In a 250 A fuse base, this live part joins a cable lug to the knife blade of a fuse link, and 100,000 are needed a year. Measure y outward from the jaw's inner edge and z forward from the bed it lies in. The blade, 5.8 to 6.2 mm thick and 20 mm deep, stands on edge along y and enters from the front; empty, the jaw must be 3 to 5 mm open. A steel spring lies across at y 4.4, z 4.3 and squeezes the jaw from both sides at y 7.4, z 35.3, with about 110 N. The plastic bed is 35.3 mm wide, 1.8 mm deep and 32.5 mm long. M5 screws come from behind at y 9 and 23.5. An M10 bolt at y 47.5 has its 16 mm hexagon head behind, and its nut is tightened to 32 Nm with one spanner.

A joint between terminal and jaw would add heat, so one piece of silver-plated, quarter-hard copper does both jobs. It is cut and bent in a progressive die, then twisted and coined in a forming tool.

The plate is 35 × 2.5 mm and fits the bed, whose walls take the torque. Its inner end is bent up and slit twice. The outer parts twist a quarter turn into leaves 15.5 mm wide and 2 mm thick, at 250 / 62 = 4 A/mm². The slits let them flex.

The tongue between them ends at z 22, so a blade fills z 22 to 42 and lies under the spring's pressure. Shallow round seats hold the spring tips. The leaves are formed 5.5 mm apart for the spring to close to about 5, which needs testing. Flared, coined tips guide the blade in.

Two stops pressed out behind, 16.2 mm apart, hold the bolt head. The M5 holes are tapped in the copper.

CAD program (CadQuery, mm):

```python
"""Contact."""

from math import cos, radians, sin, tan
import cadquery as cq

TERMINAL_PITCH = 175  # IEC 60269-2 size 1, M10 studs
CLIP_SPACING = 80  # IEC 60269-2 size 1, inside the clips
BLADE_H = 20
JAW_GAP = 5.5  # drawn as formed; at rest the spring closes it to 5, as the NH1 standard's 3 to 5 asks
M10_CLEAR = 10.5
SCREW_YS = (49, 63.5)
SHEET = 2.5  # quarter-hard Cu-ETP, which twisting and ironing work hard in the leaves
PLATE_W, PLATE_L, PLATE_R = 35, 57.5, 5
BEND_R, ROOT_H = 2, 5
LEAF_W, LEAF_T, LEAF_LOW, LEAF_H, LEAF_R = 15.5, 2, 30, 42, 2  # the leaves are ironed thinner and wider than they are cut
PROW = cq.Plane(  # each half of the bend is swept back from the middle
    origin=(0, LEAF_T - SHEET, 0),
    xDir=(-sin(radians(3)), cos(radians(3)), 0),
    normal=(cos(radians(3)), sin(radians(3)), 0),
)
TWIST = [  # z, angle, width from the fold, thickness at the fold, level thickness at the slanting outer edge
    (8, 5.5, 13, SHEET, 2.6),
    (11, 15, 12.4, SHEET, 3),
    (14, 27, 11.8, 2.3, 3),
    (17, 41, 11.6, 2.1, 3),
    (20, 55, 11.8, LEAF_T, 2.9),
    (23, 69, 12.3, LEAF_T, 2.8),
    (26.5, 83, 13, LEAF_T, 2.5),
    (LEAF_LOW, 91, 13.4, LEAF_T, 2.3),
]
TONGUE_W, TONGUE_H = 3.6, LEAF_H - BLADE_H  # the blade stops on it, level with the leaves' tops
SLIT_W, SLIT_END = 2, 12
THROAT, FLARE_R, FLARE = 38, 11, 20  # the jaws' narrowest place, and the flare above it
LEAD_R = 6  # lead-in coined inside the flare, which takes a blade while the spring holds the jaws shut
LEAF_LEAN = tan(radians(1))  # the flat ends lie parallel once a blade has spread them
PIT_X, PIT_W, PIT_L, PIT_R, PIT_DEPTH = 10, 4, 11.5, 3, 1.5
STOP_GAP, STOP_W, STOP_L, STOP_H = 16.2, 2.3, 10.5, 2.6  # a stop has the volume of its pit
SEAT_D, SEAT_DEPTH = 4, 0.75
BOLT_Y = (TERMINAL_PITCH - CLIP_SPACING) / 2
TAPPED = [(0, y - CLIP_SPACING / 2) for y in SCREW_YS]
WIRE_D, WIRE_CHAMFER = 3.2, 0.6
SPRING_R = 10
SPRING_BEND = 128
SPRING_LEG = 20.9
SPRING_Y, SPRING_Z, SPRING_LEAN = 4.4, 4.3, 5.5
SPRING_H = SPRING_R - (SPRING_R - WIRE_D / 2) * cos(radians(SPRING_BEND)) + (SPRING_LEG - WIRE_CHAMFER) * sin(radians(SPRING_BEND))
SEAT_Y = SPRING_Y + SPRING_H * sin(radians(SPRING_LEAN))
SEAT_Z = SPRING_Z + SPRING_H * cos(radians(SPRING_LEAN))
SEAT_X = JAW_GAP / 2 + LEAF_T - SEAT_DEPTH
CONTACT_THREAD = 5


def jaw_face(z):
    """How far the right leaf stands from the middle at the height z. Below its flat end it keeps clear of the blade."""
    if z >= LEAF_LOW:
        return JAW_GAP / 2 + LEAF_LEAN * (THROAT - z)
    root = TONGUE_W / 2 + SLIT_W
    return root + (jaw_face(LEAF_LOW) - root) * (z - SLIT_END) / (LEAF_LOW - SLIT_END)


def contact_plate():
    """Right half of the terminal plate, bent up at its inner end."""
    outline = (
        cq.Workplane("XY")
        .box(PLATE_W / 2, 2 * PLATE_L, ROOT_H, centered=(False, True, False))
        .edges("|Z and >X")
        .fillet(PLATE_R)
    )
    return (
        cq.Workplane(PROW)
        .moveTo(0, ROOT_H)
        .lineTo(0, BEND_R + SHEET)
        .tangentArcPoint((BEND_R + SHEET, 0), relative=False)
        .lineTo(2 * PLATE_L, 0)
        .lineTo(2 * PLATE_L, SHEET)
        .lineTo(SHEET + BEND_R, SHEET)
        .tangentArcPoint((SHEET, SHEET + BEND_R), relative=False)
        .lineTo(SHEET, ROOT_H)
        .close()
        .extrude(PLATE_W, both=True)
        .intersect(outline)
    )


def fold_poles(z, angle, width, thick, edge):
    """Control points of the front and the back of one level section, from the middle to the outer edge."""
    fold = cq.Plane((jaw_face(z), LEAF_T, z), (cos(radians(angle)), sin(radians(angle)), 0), (0, 0, 1))
    front = (cq.Vector(0, LEAF_T, z), fold.origin, fold.toWorldCoords((width, 0, 0)))
    back = (
        cq.Vector(0, LEAF_T - thick, z),
        fold.origin + cq.Vector(tan(radians(angle / 2)), -1, 0) * thick,
        fold.toWorldCoords((width, -edge, 0)),
    )
    soft = 1 - z / LEAF_LOW
    return [[middle, corner + (middle - corner) * soft, corner, corner, corner + (end - corner) * soft, end] for middle, corner, end in (front, back)]


def contact_fold():
    """Right half of the upstand, which folds back through a quarter turn into the leaf."""
    sections = [contact_plate().faces(">Z").val().outerWire()]
    for row in TWIST:
        front, back = fold_poles(*row)
        sections.append(
            cq.Wire.assembleEdges(
                [
                    cq.Edge.makeBezier(front),
                    cq.Edge.makeLine(front[-1], back[-1]),
                    cq.Edge.makeBezier(back[::-1]),
                    cq.Edge.makeLine(back[0], front[0]),
                ]
            )
        )
    # Slit between tongue and leaf, and the room for the blade
    slit = (
        cq.Workplane("XZ")
        .moveTo(TONGUE_W / 2, SLIT_END)
        .lineTo(TONGUE_W / 2, TONGUE_H)
        .lineTo(0, TONGUE_H)
        .lineTo(0, LEAF_LOW)
        .lineTo(jaw_face(LEAF_LOW), LEAF_LOW)
        .lineTo(jaw_face(SLIT_END), SLIT_END)
        .threePointArc(((TONGUE_W + SLIT_W) / 2, SLIT_END - SLIT_W / 2), (TONGUE_W / 2, SLIT_END))
        .close()
        .extrude(PLATE_L, both=True)
    )
    return cq.Workplane(obj=cq.Solid.makeLoft(sections)).cut(slit)


def contact_leaf(section):
    """The flat end of the right leaf, with a flared lead-in for the blade and a coined seat for the spring's tip."""
    rise = cq.Vector(-LEAF_LEAN, 0, 1) * (THROAT - LEAF_LOW)
    flat = cq.Workplane(obj=cq.Solid.extrudeLinear(section, rise))
    flare_x = JAW_GAP / 2 + FLARE_R
    flare = cq.Solid.revolve(
        flat.faces(">Z").val(), FLARE, cq.Vector(flare_x, 0, THROAT), cq.Vector(flare_x, 1, THROAT)
    )
    outline = cq.Workplane("XY").box(PLATE_W, LEAF_W, LEAF_H, centered=False).edges("|X").fillet(LEAF_R)
    lead_in = (
        cq.Workplane("XZ", origin=(JAW_GAP / 2 + LEAD_R, 0, THROAT))
        .moveTo(-LEAD_R, 0)
        .lineTo(-2 * LEAD_R, 0)
        .lineTo(-2 * LEAD_R, 2 * LEAD_R)
        .lineTo(0, 2 * LEAD_R)
        .lineTo(0, LEAD_R)
        .threePointArc((-LEAD_R * cos(radians(45)), LEAD_R * sin(radians(45))), (-LEAD_R, 0))
        .close()
        .extrude(PLATE_L, both=True)
    )
    seat = cq.Workplane("YZ", origin=(SEAT_X, SEAT_Y, SEAT_Z)).circle(SEAT_D / 2).extrude(LEAF_T)
    return flat.union(cq.Workplane(obj=flare)).intersect(outline).cut(lead_in).cut(seat)


plate, fold = contact_plate(), contact_fold()
leaf = contact_leaf(fold.faces(">Z").val())
# Pit in front, whose metal is extruded backward as a stop that keeps the bolt's head from turning
pit = (
    cq.Workplane("XY", origin=(PIT_X, BOLT_Y, SHEET - PIT_DEPTH))
    .box(PIT_W, PIT_L, PIT_DEPTH, centered=(True, True, False))
    .edges("|Z and >X")
    .fillet(PIT_R)
)
stop = cq.Workplane("XY", origin=((STOP_GAP + STOP_W) / 2, BOLT_Y, -STOP_H)).box(
    STOP_W, STOP_L, STOP_H, centered=(True, True, False)
)
bolt_hole = cq.Workplane("XY").center(0, BOLT_Y).circle(M10_CLEAR / 2).extrude(SHEET)
tapped_holes = cq.Workplane("XY").pushPoints(TAPPED).circle(CONTACT_THREAD / 2).extrude(SHEET)
contact = (
    plate.union(fold)
    .union(leaf)
    .cut(pit)
    .union(stop)
    .mirror("YZ", union=True)
    .cut(bolt_hole)
    .cut(tapped_holes)
)

result = contact
```
